- One side wall of the arm that holds a die-spray nozzle out from a robot tool.
- Datum: the front face of the mounting flange, the flange's middle, and the underside of the arm's lid; y toward the far side.
- Beside it runs a 16 mm pipe, centred 13 mm under the lid: at y = 35 mm as far as 112 mm ahead, then slanting to y = 99.5 at 247 mm. Near 338 mm it turns down.
- The flange reaches to y = 76. The lid lies on top.
- Load on the whole arm, shared with the opposite wall: about 18 N m at the flange when the robot adds one g to gravity.
- Hot lubricant mist. Six a year.

The wall has to follow the pipe round its jog, so I make it one strip with two bends rather than three welded pieces. It is 3 mm sheet of 304, cut by laser and folded, which suits six a year and the wet.

It starts at y = 50 and keeps 4 mm off the pipe there. Bends at 110 and 245 mm take it out to y = 112, where 1.5 mm is left. It stops at 332 mm, as the pipe turns down.

A height of 36 mm covers the pipe with room below. Two such walls have W = 2 × 3 × 36² / 6 = 1,296 mm³, so 18 N m makes 14 MPa even without the lid. The inside bend radius is 4 mm. The long edges are broken, since hands will hold the arm.

CAD program (FreeCAD, mm):

```python
"""Far box side. The flange's front face is at x = -690; y and z start at the flange's middle and the lid's underside."""

import math
import FreeCAD as App
import Part
from FreeCAD import Vector

EDGE_BREAK = 0.3
RAIL_FACE = -126
HEAD_X = 576
FLANGE_T = 12
FLANGE_BACK = RAIL_FACE - HEAD_X
ROOT = FLANGE_BACK + FLANGE_T
ARM_HALF = 50
NOZZLE_Y, BOX_END, BOX_END_HALF, BOX_T, BOX_H, BOX_BEND_R = 91, -358, 21, 3, 36, 4
BOX_KNEES = {-1: (-615, -432), 1: (-580, -445)}


def outline(corners, z=0):
    """A face at height z through corners (x, y, radius), rounded where the radius is not 0."""
    points = [Vector(x, y, z) for x, y, r in corners]
    bends = []
    for i, p in enumerate(points):
        r = corners[i][2]
        u = (points[i - 1] - p).normalize()
        v = (points[(i + 1) % len(points)] - p).normalize()
        if r:
            half = u.getAngle(v) / 2
            reach = r / math.tan(half)
            middle = p + (u + v).normalize() * (r / math.sin(half) - r)
            bends.append((p + u * reach, middle, p + v * reach))
        else:
            bends.append((p,))
    edges = []
    for i, bend in enumerate(bends):
        edges.append(Part.LineSegment(bends[i - 1][-1], bend[0]).toShape())
        if len(bend) == 3:
            edges.append(Part.Arc(*bend).toShape())
    return Part.Face(Part.Wire(edges))


def break_edges(plate, size=EDGE_BREAK):
    """Chamfers the rims of a plate's two outer faces."""
    rims = [e for e in plate.Edges if abs(e.Vertexes[0].Z - e.Vertexes[-1].Z) < 1e-6]
    return plate.makeChamfer(size, rims)


def box_line(side, inset):
    """The plan of one side of the nozzle lance's box, inset from its outer face."""
    (x0, x1), y0, y1 = BOX_KNEES[side], side * ARM_HALF, NOZZLE_Y + side * BOX_END_HALF
    shift = side * inset * math.tan(math.atan2(y1 - y0, x1 - x0) / 2)
    return [(ROOT, y0 - side * inset), (x0 + shift, y0 - side * inset), (x1 + shift, y1 - side * inset), (BOX_END, y1 - side * inset)]


side = 1

low, high = sorted((box_line(side, 0), box_line(side, BOX_T)), key=lambda line: line[0][1])
radii = (0, BOX_BEND_R + BOX_T, BOX_BEND_R, 0)
profile = outline([(*p, r) for line in (low, high[::-1]) for p, r in zip(line, radii)], -BOX_H)
wall = break_edges(profile.extrude(Vector(0, 0, BOX_H)))

result = wall
Part.show(result)
```
